- One of six air pistons that push a tilting disc back to its centre.
- Runs in a hard-anodised Ø12 bore. All lengths are from the bore's front wall, which is the piston's stop.
- The wall is 7.2 mm thick and has a Ø4.6 hole.
- With the piston on its stop, it must just touch the hardened disc 9.6 mm in front.
- The disc tilts up to 5° and pushes the piston back by about 2.3 mm, while its face slides across the tip.
- Behind, a Ø9 spring gives 24 N and seats 4.5 mm behind the stop. The bore is closed at 16.7 mm.
- Air at 0.1 to 0.4 MPa, sealed by an O-ring 9 × 1.5 with little drag.
- Greased, shielded from chips.
- 1,800 a year.

The tip rubs on a hardened face at every tilt, and the shoulder lands on its stop each time, so the piston is 420 stainless, turned and hardened to 52 HRC. The shoulder is ground, because its distance to the tip decides whether the disc is held without play.

The nose is Ø4 with a dome of 6 mm radius, so a tilted disc still meets a round surface and not an edge. The skirt is Ø11.94 and 14 mm long, longer than the bore is wide, which keeps the piston from cocking. It still has 2.7 mm to move back.

A Ø9.6 pocket from behind takes the spring and leaves a 1.17 mm skirt wall. The O-ring's groove lies in the solid 4.5 mm head. It is 1.3 mm deep to the bore, which squeezes the cord by 13 %.

The part in CadQuery (millimetres):

```python
"""Float piston. Rests on its shoulder with its dome just touching the disc: a tilt lifts the pistons of one side only, so the centre is firm."""

import cadquery as cq

SLIDE = 0.06
GLAND_W = 2
FLOAT_GLAND_DEPTH = 1.3  # 13 % of squeeze, for low drag
DISC_Z = 3
PISTON_BORE = 12
PISTON_Z = -6.6
PISTON_L = 14
PISTON_NOSE_D = 4
PISTON_DOME_R = 6
PISTON_POCKET_D = 9.6
PISTON_HEAD_L = 4.5

skirt, tip = PISTON_BORE - SLIDE, DISC_Z - PISTON_Z

piston = (
    cq.Workplane("XY", origin=(0, 0, -PISTON_L))
    .circle(skirt / 2)
    .extrude(PISTON_L)
    .faces(">Z")
    .chamfer(0.6)
    .faces("<Z")
    .chamfer(0.3)
)

pocket = (
    cq.Workplane("XY", origin=(0, 0, -PISTON_L))
    .circle(PISTON_POCKET_D / 2)
    .extrude(PISTON_L - PISTON_HEAD_L)
)

seal_groove = (
    cq.Workplane("XY", origin=(0, 0, -PISTON_HEAD_L / 2 - GLAND_W / 2))
    .circle((PISTON_BORE + 1) / 2)
    .circle(PISTON_BORE / 2 - FLOAT_GLAND_DEPTH)
    .extrude(GLAND_W)
)

dome = cq.Workplane("XY", origin=(0, 0, tip - PISTON_DOME_R)).sphere(PISTON_DOME_R)
nose = cq.Workplane("XY").circle(PISTON_NOSE_D / 2).extrude(tip).intersect(dome)

result = piston.cut(pocket).cut(seal_groove).union(nose)
```
